A drone's camera head hangs under the nose between two side pieces; this is the left one. Datum: the tilt axis at mid-head; x left, y aft, z up.

The head is 22 mm wide, and its tail sweeps a radius of 12.4 mm as it tilts by 90°. A servo inside it puts out a 3 mm spline with 12 teeth, x 10.7 to 13.2, with a 1.2 x 5 mm screw in its end. The spline must not turn in your piece: the head turns instead, with up to 20 mN m.

The nose's underside is at z 10.4. Two rubber dampers, 5.6 mm across, hang 3.8 mm below it at x 15.1, y −1.5 and 6.5. Each has a 1.4 x 10 mm screw that comes down through a 6 mm sleeve and a 0.3 mm washer.

The right-hand piece has a round recess, 3.55 mm across, at y 12.9, z 7.2, with its floor at x −12.1 and a 1.4 x 5 mm screw through it. The two pieces must be tied together there.

The hanging mass is about 8 g. Yearly: 100,000.

The piece has three jobs: to hold the spline still, to hang from two dampers and to keep both sides parallel.

A round ABS cheek of 8.4 mm radius stands 0.3 mm off the head and steps down to 6.2 mm outside. It is hollowed to walls of about 1 mm, to stay light and to mould without sinks. A boss in its middle has a toothed socket that grips 1.9 mm of the spline, with the screw's head sunk in the outer face.

A shelf at z 6.6, level with the feet of the dampers, carries both of them. Under each is a 1.12 mm pilot hole, deep enough for the 10 mm screw. A solid shelf would fill the upper part of the hollow again, 3.9 mm thick behind the outer face and 5.4 mm where it meets the root of the tie, and would sink there. So the shelf is cored out from the head's side, with draft that way, to walls of 1.0 to 1.8 mm and a 3.2 mm boss round each pilot hole. The core also clears the front of the aft boss, and the root of the tie keeps only its own 2.2 mm.

The tie is moulded on as a bar that runs across behind the head and tapers to 3.4 mm at the far recess, where the screw pulls it home. Its surface stays about 12.8 mm from the tilt axis, so the head's tail passes with 0.4 mm to spare. The upright damper seats don't lie in the mould's main pull, so they take a slide.

CAD program (build123d, mm):

```python
"""Cheek left."""

import math
from build123d import *

DRAFT = 1.0
RIB_DRAFT = 0.75
HUB_SCREW = (1.2, 5)
SMALL_SCREW = (1.4, 5)
LONG_SCREW = (1.4, 10)
PILOT = 0.8  # of the screw's diameter
SMALL_BOSS = 3.2
SMALL_CLEAR = 1.6
WALL = 1.2
SPLINE_D = 3
SPLINE_TEETH = 12
SPLINE_END = 13.2
TRUNNION_D = 4
CHEEK_X, CHEEK_R, DRUM_R, SHELF_Z = (11.3, 13.8, 17.1), 8.4, 6.2, (3, 6.6)
BRIDGE, BRIDGE_D = (12.9, 7.2), 3.8
DAMPER_X = 15.1
DAMPER_Y = (-1.5, 6.5)
DAMPER_D = 5.6
SLEEVE_L = 6
CATCH_WASHER = (1.5, 5.5, 0.3)


def tan(angle):
    return math.tan(math.radians(angle))


def polar(r, angle):
    return r * math.cos(math.radians(angle)), r * math.sin(math.radians(angle))


def post(x, y, root, tip, d, draft=RIB_DRAFT):
    """A boss or core pin along z, d across at its tip and wider toward its root."""
    length = abs(tip - root)
    base = Plane((x, y, root), x_dir=(1, 0, 0), z_dir=(0, 0, tip - root))
    return Solid.make_cone(d / 2 + length * tan(draft), d / 2, length, base) if draft else Solid.make_cylinder(d / 2, length, base)


def outline(points, z=0.0, grow=0.0):
    """A closed wire through corners (x, y) or (x, y, radius), moved outward by grow."""
    corners = [Vector(p[0], p[1], z) for p in points]
    turn = math.copysign(1, sum(a.cross(b).Z for a, b in zip(corners, corners[1:] + corners[:1])))
    ends = []
    for k, corner in enumerate(corners):
        a, b = (corner - corners[k - 1]).normalized(), (corners[(k + 1) % len(corners)] - corner).normalized()
        corner += Vector(a.Y + b.Y, -a.X - b.X) * (turn * grow / (1 + a.dot(b)))
        if len(points[k]) > 2 and points[k][2]:
            r, half = max(points[k][2] + grow * math.copysign(1, a.cross(b).Z * turn), 0.2), math.acos(a.dot(b)) / 2
            ends.append((corner - a * r * math.tan(half), corner + (b - a).normalized() * r * (1 / math.cos(half) - 1), corner + b * r * math.tan(half)))
        else:
            ends.append((corner,))
    edges = []
    for k, end in enumerate(ends):
        edges.append(Edge.make_line(ends[k - 1][-1], end[0]))
        if len(end) > 1:
            edges.append(Edge.make_three_point_arc(*end))
    return Wire(edges)


def prism(points, root, tip, draft=RIB_DRAFT, grow=0.0):
    """A rib, pad or pocket along z, with that outline at its tip."""
    if not draft:
        return Solid.extrude(Face(outline(points, root, grow)), (0, 0, tip - root))
    return Solid.make_loft([outline(points, root, grow + abs(tip - root) * tan(draft)), outline(points, tip, grow)], ruled=True)


def turned(profile):
    """A profile (r, z) or (r, z, corner radius) revolved about z."""
    return Solid.revolve(Face(Plane.XZ * outline(profile)), 360, Axis.Z)


def serration(root, tip, play=0.0):
    return prism([polar(SPLINE_D / 2 + play - 0.3 * (k % 2), 180 * k / SPLINE_TEETH) for k in range(2 * SPLINE_TEETH)], root, tip, 0)


def damper_seats():
    top = SHELF_Z[1]
    tip = top + SLEEVE_L + CATCH_WASHER[2] - LONG_SCREW[1] - 0.5
    return [post(DAMPER_X, y, top + 6, top, DAMPER_D + 0.4, DRAFT).fuse(post(DAMPER_X, y, top + 1, tip, PILOT * LONG_SCREW[0], 0)) for y in DAMPER_Y]


driven = True

inner, step, outer = CHEEK_X
along_x = Plane.YZ
with BuildPart() as part:
    add(along_x * turned([(0, inner), (CHEEK_R, inner), (CHEEK_R - 0.1, step, 0.6), (DRUM_R + 0.1, step), (DRUM_R, outer, 1.3), (0, outer)]))
    hollow = turned([(2.9, inner - 1), (CHEEK_R - 1, inner - 1), (CHEEK_R - 1.1, step - 1), (DRUM_R - 0.9, step - 1), (DRUM_R - 1, outer - 1), (3, outer - 1)])
    shelf = [(DAMPER_Y[0] - 1.9, SHELF_Z[0] - 1.4, 0.6), (DAMPER_Y[1] + 1.9, SHELF_Z[0] - 1.4, 0.6), (DAMPER_Y[1] + 1.9, SHELF_Z[1], 0.3), (DAMPER_Y[0] - 1.9, SHELF_Z[1], 1.2)]
    add(along_x * prism(shelf, step - 0.6, outer - 0.4, RIB_DRAFT, -0.05))
    stay = [(7.7, 1.0), (8.8, 1.0), (BRIDGE[0] + 2.3, BRIDGE[1] - 2, 2), (BRIDGE[0] + 2.3, BRIDGE[1] + 2.3, 2.2), (BRIDGE[0] - 2.3, BRIDGE[1] + 2.3, 1), (BRIDGE[0] - 3.2, SHELF_Z[1]), (4.6, SHELF_Z[1])]
    add(along_x * prism(stay, inner, step - 0.3, DRAFT))
    # cored from the head's side once shelf and stay are on; a boss is left round each damper's screw
    low, high, aft, half = 2.4, SHELF_Z[1] - WALL, DAMPER_Y[1] + 1.9 - WALL, SMALL_BOSS / 2
    pocket = prism([(2.2, low), (aft, low), (aft, high), (2.2, high)], inner - 1, outer - 1.4)
    bosses = [prism([(y - half, 1.8), (y + half, 1.8), (y + half, 7), (y - half, 7)], outer, step - 0.4) for y in DAMPER_Y]
    add([along_x * core - along_x * boss for core, boss in zip((hollow, pocket), bosses)], mode=Mode.SUBTRACT)
    if driven:  # the bridge ties the cheeks together, and a socket grips the servo's spline
        add(along_x * post(*BRIDGE, inner + 0.5, -inner - 0.8, BRIDGE_D - 0.4))
        holes = [post(*BRIDGE, -inner - 2, -step + SMALL_SCREW[1] + 1, PILOT * SMALL_SCREW[0], 0), serration(inner - 1, SPLINE_END, 0.02),
                 post(0, 0, inner, outer, HUB_SCREW[0] + 0.2, 0), post(0, 0, outer + 1, step + 0.9, 2.6)]
    else:
        holes = [post(*BRIDGE, inner - 1, inner + 0.8, BRIDGE_D - 0.25, 0), post(*BRIDGE, inner, outer, SMALL_CLEAR, 0), post(0, 0, inner - 1, outer - 1.2, TRUNNION_D + 0.05)]
    add([along_x * hole for hole in holes] + damper_seats(), mode=Mode.SUBTRACT)

result = part.part
```
